This is the beam of a robot's horizontal arm, held at one end and lying on its side. Heights are from its mounting face, lengths from its free end.

- Mount: M5 threads at ±18.5 mm, two 5 mm pins on the centreline, standing out 4 mm, all at 310 and 362 mm along.
- Guide rail: 24 mm wide, 322 mm long from 3 mm along, seat 6.5 mm high, M4 screws every 40 mm from 24 mm along.
- Screw axis 38 mm high; its bearing housing, 32 mm wide, stands 30 mm below it, with M4 screws at ±9 mm and two 4 mm pins, all at 333.5 and 347.7 mm along.
- The carriage fills 45 mm between the walls and reaches over them from 38.5 mm up.
- End plates at 0 and 370 mm: M4 screws at ±27.5 mm, 6 and 30 mm high, with two 4 mm pins each, also at ±27.5 mm: 14 mm high in the lower wall, 22 mm in the upper.
- Sensors fix to the lower side, 22 mm high, and a cable tray to the upper side, 14 mm high, with M3 square nuts, anywhere along them.
- Load: 5 kg, centred 50 mm from the free end, stopped at up to 71 m/s² square to the mounting face.
- Earth: the arm is earthed through the 220 V motor on the end plate at 370 mm, so the beam's joints with both end plates and with the mount, which it touches from 303 mm on, must conduct.
- 300 a year.

Everything but the holes and seats is constant along the beam, so it is a 6063-T6 extrusion, sawn to 370 mm, milled and anodised. Both end faces and the mounting face from 303 mm on are masked for this, as the anodised layer would insulate the earth path. The die also gives T-slots in both walls for the square nuts.

The section is a channel, 65 mm wide and 37 mm high. Walls of 9 mm leave 47 mm inside, 1 mm each side of the carriage, and take the end plates' M4 threads. The top stays 1.5 mm under the carriage's arms.

A hard stop pushes with 5 x 71 = 355 N, about 260 mm from the first mounting screws: 92 N m, or some 18 MPa in the plain section. The load's weight acts across the 65 mm width, where the beam is over four times as stiff.

The 8.5 mm floor is milled down to 6.5 mm for the rail, which lies against one shoulder, and to 8 mm for the bearing housing. The mounting screws go in from inside, with heads sunk 5.4 mm so the guide block can pass. One mounting pin has a round hole, the other a slot.

CAD program (CadQuery, mm):

```python
"""Y body, the arm's beam.

x points to its upper side and z is the height from the mounting face. y starts 10 mm outside the free end, so it is 10 mm more than the brief's lengths.
"""

import cadquery as cq

LEAD_IN = 0.4
SLIP = 0.02
SHOULDER_R = 4
DIE_R = 0.5
SLOT_MOUTH = 3.4
SLOT_LIP = 1.5
SLOT_WIDTH = 5.9
SLOT_DEPTH = 5
RUN_OUT = 5.5
TAP_DEPTH = 12
RAIL_PLAY = 0.5
ARM_HOLES = (18.5, (320, 372))
DOWEL = 5
BLOCK_DOWEL = 4
DOWEL_LENGTH = 10
END_DOWEL_INSET = 5
DOWEL_FLOAT = 0.5  # a piece goes onto two dowels with a reamed hole and a slot, which has this room each way for their distance
BOTH = (-1, 1)
DRILL_POINT = 0.3  # length of a 118 degree point for each mm of diameter

cap, plate = 10, 380  # the body's ends along y
width, wall, top, heel, floor = 65, 9, 37, 3, 8.5
slot, tray_slot = 22, 14
end_screws = ((27.5, 30), (27.5, 6))
rail_width, rail_seat, rail_span, rail_pitch = 24, 6.5, (13, 335), 40
block_at, block_end, block_width, bed = 330, 365, 32, 8
block_gauge, block_rows = 18, (13.5, 27.7)

w, inner = width / 2, width / 2 - wall
length = plate - cap


def rows(half_gauge, places):
    return [(side * half_gauge, y) for y in places for side in BOTH]


# Cross-section
body = (
    cq.Workplane("XZ", origin=(0, cap, 0))
    .polyline([(w, 0), (w, top), (inner, top), (inner, floor),
               (-inner, floor), (-inner, top), (-w, top), (-w, 0)])
    .close()
    .extrude(-length)
)
body = body.edges("|Y").edges(">Z").edges("<X or >X").fillet(SHOULDER_R)
body = body.edges("|Y").edges(">Z").edges(">>X[1] or >>X[-2]").fillet(DIE_R)
body = body.edges("|Y").edges("<Z").fillet(heel)

# T-slots
for side, z in ((-1, slot), (1, tray_slot)):
    body = body.cut(
        cq.Workplane("XZ", origin=(side * w, cap, z))
        .rect(2 * SLOT_LIP, SLOT_MOUTH)
        .extrude(-length)
        .center(-side * (SLOT_LIP + SLOT_DEPTH) / 2, 0)
        .rect(SLOT_DEPTH - SLOT_LIP, SLOT_WIDTH)
        .extrude(-length)
    )

# Milled seats as (across, along, height): the bearing block's, then the rail's
half = block_width / 2 + 1
for across, along, height in (
    ((-half, half), (block_at - RUN_OUT, block_end + RUN_OUT), bed),
    ((-rail_width / 2 - RAIL_PLAY, rail_width / 2), (rail_span[0] - RUN_OUT, rail_span[1] + RUN_OUT), rail_seat),
):
    body = body.cut(
        cq.Workplane("XY", origin=(sum(across) / 2, sum(along) / 2, height))
        .rect(across[1] - across[0], along[1] - along[0])
        .extrude(floor - height)
        .edges("|Z")
        .fillet(RUN_OUT)
    )

# Rail screws, M4
body = (
    body.copyWorkplane(cq.Workplane("XY", origin=(0, sum(rail_span) / 2, rail_seat)))
    .rarray(1, rail_pitch, 1, 8)
    .hole(4)
)

# Block screws, M4 from below, and block dowels
block_places = [block_at + y for y in block_rows]
body = (
    body.copyWorkplane(cq.Workplane("YX"))
    .pushPoints([(y, x) for x, y in rows(block_gauge / 2, block_places)])
    .cboreHole(4.5, 8, 4.4)
)
body = (
    body.copyWorkplane(cq.Workplane("XY", origin=(0, 0, bed)))
    .pushPoints([(0, y) for y in block_places])
    .cskHole(BLOCK_DOWEL, BLOCK_DOWEL + 2 * LEAD_IN, 90, DOWEL_LENGTH / 2 + 1)
)

# Mounting screws, M5 from inside
body = (
    body.copyWorkplane(cq.Workplane("XY", origin=(0, 0, floor)))
    .pushPoints(rows(*ARM_HOLES))
    .cboreHole(5.5, 9.5, 5.4)
)

# Mounting dowels: a reamed hole and a slot
dowel_depth = DOWEL_LENGTH / 2 - 0.5
body = (
    body.copyWorkplane(cq.Workplane("YX"))
    .pushPoints([(ARM_HOLES[1][0], 0)])
    .cskHole(DOWEL, DOWEL + 2 * LEAD_IN, 90, dowel_depth)
)
slot_plane = cq.Workplane("XY", origin=(0, ARM_HOLES[1][1], 0))
slot_d = DOWEL + SLIP
mouth_d = slot_d + 2 * LEAD_IN
body = body.cut(slot_plane.slot2D(2 * DOWEL_FLOAT + slot_d, slot_d, 90).extrude(dowel_depth))
body = body.cut(slot_plane.slot2D(2 * DOWEL_FLOAT + mouth_d, mouth_d, 90).extrude(LEAD_IN, taper=45))

# Screws and dowels of the end cap and the motor plate
tap_r, drill_r, drill_depth = 2, 1.65, TAP_DEPTH + 1.4
tap = (
    cq.Workplane("XY")
    .polyline([(0, 0), (tap_r, 0), (tap_r, TAP_DEPTH), (drill_r, TAP_DEPTH), (drill_r, drill_depth), (0, drill_depth)])
    .close()
    .revolve(360, (0, 0, 0), (0, 1, 0))
)
pin_r, pin_depth = BLOCK_DOWEL / 2, DOWEL_LENGTH / 2 + 1
ream = (
    cq.Workplane("XY")
    .polyline([(0, 0), (pin_r + LEAD_IN, 0), (pin_r, LEAD_IN), (pin_r, pin_depth),
               (0, pin_depth + DRILL_POINT * BLOCK_DOWEL)])
    .close()
    .revolve(360, (0, 0, 0), (0, 1, 0))
)
# The dowels are at unlike heights to clear the T-slots
dowel_x = w - END_DOWEL_INSET
end_holes = [(tap, side * x, z) for x, z in end_screws for side in BOTH]
end_holes += [(ream, -dowel_x, tray_slot), (ream, dowel_x, slot)]
for tool, x, z in end_holes:
    at_cap = tool.translate((x, cap, z))
    at_plate = at_cap.mirror("XZ", (0, (cap + plate) / 2, 0))
    body = body.cut(at_cap).cut(at_plate)

result = body
```
